This piece encloses eight disk trays at the front of a rack server. In mm: x from the centreline, rightward seen from behind, d behind the server's front, h above the chassis floor.

- Chassis walls at x ±217.5, top plate at h 86, its front lip at d 0 to 1 and down to h 81. M4 screw tips enter at d 18, h 15 and d 85, h 43.
- Trays: 1 kg, 106.4 wide, 30 high, four columns at 108 pitch, undersides at h 1 and 32.5. Separate dividers, 64 high, stand between columns.
- At the far left, tray levers push on an edge at d 3.5 and hook behind a face at d 5.9, h 6.5, 25.5, 38 and 57, with 40 N. Trays there have a left side 19.5 high; inverted ones must stop.
- Backplane: front face at d 172.5, M3 at x ±207.5, h 15.3 and 46.8.
- Control board above: M3 at x 130 and 200, d 27.5, underside h 68; its controls face forward: USB ports at x 136 and 154 and switches at x 187 and 198, all at h 73.4; lamps at x 167, 172.5 and 178, h 71.6.
- Air enters above the trays.
- 2,000 a year.

Walls, roof and front grille can all come from one 1 mm galvanised sheet, punched on a turret and bent on a brake. At this volume that avoids a large die.

The walls stand 431 mm apart inside, which gives the outer trays 0.3 mm of play a side. Flanges 12.5 mm wide turn inward on the floor for spot welds. Four ledges a side, each 28 mm wide, are lanced from the wall to carry the upper trays, so no rails are added.

On the left wall, four windows leave a 2.4 mm web at the front edge: levers push on its front and hook behind it. Dimples 1.5 mm high pass over a low tray side and stop a high one.

Tabs at the rear have tapped collars for the backplane, and the trays stop against them. Above the roof a 19 mm upstand holds 114 hexagonal air holes and the windows for the controls. Plain holes clear the screw tips.

The part in FreeCAD (millimetres):

```python
"""Drive cage, where it stands in the chassis: x as in the brief, y forward from the chassis's rear edge (d = 640 - y), z up from the underside of its 1 mm floor (h = z - 1)."""

import math
import FreeCAD as App
import Part
from FreeCAD import Vector

T = 1
R = 1
M4_CLEAR = 4.5
CLINCH = 4.2
COLLAR = 1
SIDES = (-1, 1)
DEPTH = 640
HEIGHT = 88
RIM_Z = 87
EAR_SCREWS = [(622, 16), (622, 72)]
SLIDE_HOLES = [(y, HEIGHT / 2) for y in (150, 285, 420, 555)]  # M4 for the rack's slides, which carry the weight
BAY, ROWS, CAGE_Z, MOUTH, BACKPLANE_Y = 108, (2, 33.5), 66, 636.5, 467.5
LEDGE_Z, LEDGES, LEDGE = ROWS[1] - T / 2, (500, 536, 572, 608), {"w": 28, "l": 5}
KEYS, KEY = [(y, z + 23) for y in (518, 590) for z in ROWS], {"d": 3, "h": 1.5}
TAB_Z, TAB_REACH, TAB_W = [z + 14.3 for z in ROWS], 8.5, 9
PCB = 1.6
CONTROL = (165, 620.5, CAGE_Z + 3)
CONTROL_HOLES = [(-35, -8), (35, -8)]
USB_X = (-29, -11)
LAMP_X = (2, 7.5, 13)
SWITCH_X = (22, 33)
TRAY_Y = 622
TRAY_H = 30
PIVOT = (-42, 10)
LEVER_H = 20
TOE = (-12.5, 2)

X, Y, Z = Vector(1, 0, 0), Vector(0, 1, 0), Vector(0, 0, 1)


def block(xs, ys, zs):
    spans = (xs, ys, zs)
    return Part.makeBox(*[abs(b - a) for a, b in spans], Vector(*[min(span) for span in spans]))


def about(middle, size):
    return middle - size / 2, middle + size / 2


def rounded(body, radius, *corners):
    """Fillets the edge that lies furthest out in each of the given directions."""
    edges = [max(body.Edges, key=lambda edge: edge.CenterOfMass.dot(corner)) for corner in corners]
    return body.makeFillet(radius, edges)


def honeycomb(left, bottom, columns, rows, size=4.4):
    radius = size / math.cos(math.pi / 6) / 2
    cells = []
    for j in range(rows):
        for i in range(columns):
            x, z = left + (size + 1.2) * (i + j % 2 / 2), bottom + (size + 0.5) * j
            points = [
                Vector(x + radius * math.sin(k * math.pi / 3), DEPTH - 2 * T, z + radius * math.cos(k * math.pi / 3))
                for k in range(6)
            ]
            cells.append(Part.Face(Part.makePolygon(points + points[:1])).extrude(Y * T))
    return cells


def backplane_tab(z):
    """Tapped tab on the left wall, which carries the backplane and stops the trays. Its M3 screw takes 0.4 N m."""
    end, back = -side + TAB_REACH + TAB_W / 2, BACKPLANE_Y + 6
    bend = Vector(-1, -1, 0)
    sheet = rounded(block((-side - T / 2, end), (BACKPLANE_Y, back), about(z, TAB_W)), R + T, bend)
    inside = rounded(block((-side + T / 2, end), (BACKPLANE_Y + T, back), about(z, TAB_W)), R, bend)
    screw = Vector(-side + TAB_REACH, BACKPLANE_Y, z)
    collar = Part.makeCylinder((3 + T) / 2, COLLAR, screw + Y * T, Y)
    return sheet.cut(inside).fuse(collar).cut(Part.makeCylinder(3 / 2, 2 * T, screw, Y))


side = 2 * BAY

# Top and walls, with lips along the bottom
length = (BACKPLANE_Y + 4, MOUTH)
corners = [Vector(i, 0, k) for i in SIDES for k in SIDES]
cage = (
    rounded(block((-side - T / 2, side + T / 2), length, (T, CAGE_Z)), R + T, *corners)
    .cut(rounded(block((-side + T / 2, side - T / 2), length, (2 * T, CAGE_Z - T)), R, *corners))
    .cut(block((12 - side, side - 12), length, (0, 3 * T)))
)

# Front face
width, bend = (3 - side, side - 3), Vector(0, 1, -1)
front = rounded(block(width, (MOUTH - 5, DEPTH - T), (CAGE_Z - T, RIM_Z - 2)), R + T, bend).cut(
    rounded(block(width, (MOUTH - 5, DEPTH - 2 * T), (CAGE_Z, RIM_Z - 2)), R, bend)
)
cage = cage.fuse(front)

# Windows for the levers' toes
windows = [
    block(
        (-side - T / 2, -side + T / 2),
        about(TRAY_Y + PIVOT[1] + TOE[1] + 0.1 - 8 / 2, 8),
        about(z + TRAY_H / 2 + k * (LEVER_H - T) / 2, 3),
    )
    for z in ROWS for k in SIDES
]
cage = cage.cut(windows)

# Keys that stop a tray which is upside down
for y, z in KEYS:
    dimple = Part.makeCone(KEY["d"] / 2 + KEY["h"], KEY["d"] / 2, KEY["h"], Vector(-side - T / 2, y, z), X)
    cage = cage.fuse(dimple.translated(X * T)).cut(dimple)

for z in TAB_Z:
    tab = backplane_tab(z)
    cage = cage.fuse([tab, tab.mirror(Vector(0, 0, 0), X)])

for y in LEDGES:  # lanced ledges under the upper trays
    cage = cage.cut(block((-side - T, side + T), about(y, LEDGE["w"]), (LEDGE_Z, LEDGE_Z + LEDGE["l"])))
    for s in SIDES:
        cage = cage.fuse(block((s * side, s * (side - LEDGE["l"])), about(y, LEDGE["w"]), about(LEDGE_Z, T)))

# room for the screws' tips
cage = cage.cut([
    Part.makeCylinder(M4_CLEAR / 2, 2 * (side + T), Vector(-side - T, y, z), X)
    for y, z in (EAR_SCREWS[0], SLIDE_HOLES[-1])
])

cage = cage.cut([
    Part.makeCylinder(CLINCH / 2, T, Vector(CONTROL[0] + x, CONTROL[1] + y, CAGE_Z - T), Z)
    for x, y in CONTROL_HOLES
])

cage = cage.cut(honeycomb(-206, 73, 57, 2))

sheet, board_z = (DEPTH - 2 * T, DEPTH - T), CONTROL[2] + PCB
cage = (
    cage.cut([block(about(CONTROL[0] + x, 15), sheet, about(board_z + 3.8, 7.6)) for x in USB_X])
    .cut([Part.makeCylinder(1.7, T, Vector(CONTROL[0] + x, DEPTH - 2 * T, board_z + 2), Y) for x in LAMP_X])
    .cut([block(about(CONTROL[0] + x, 4.4), sheet, about(board_z + 3.8, 7.6)) for x in SWITCH_X])
)

result = cage.removeSplitter()
Part.show(result)
```
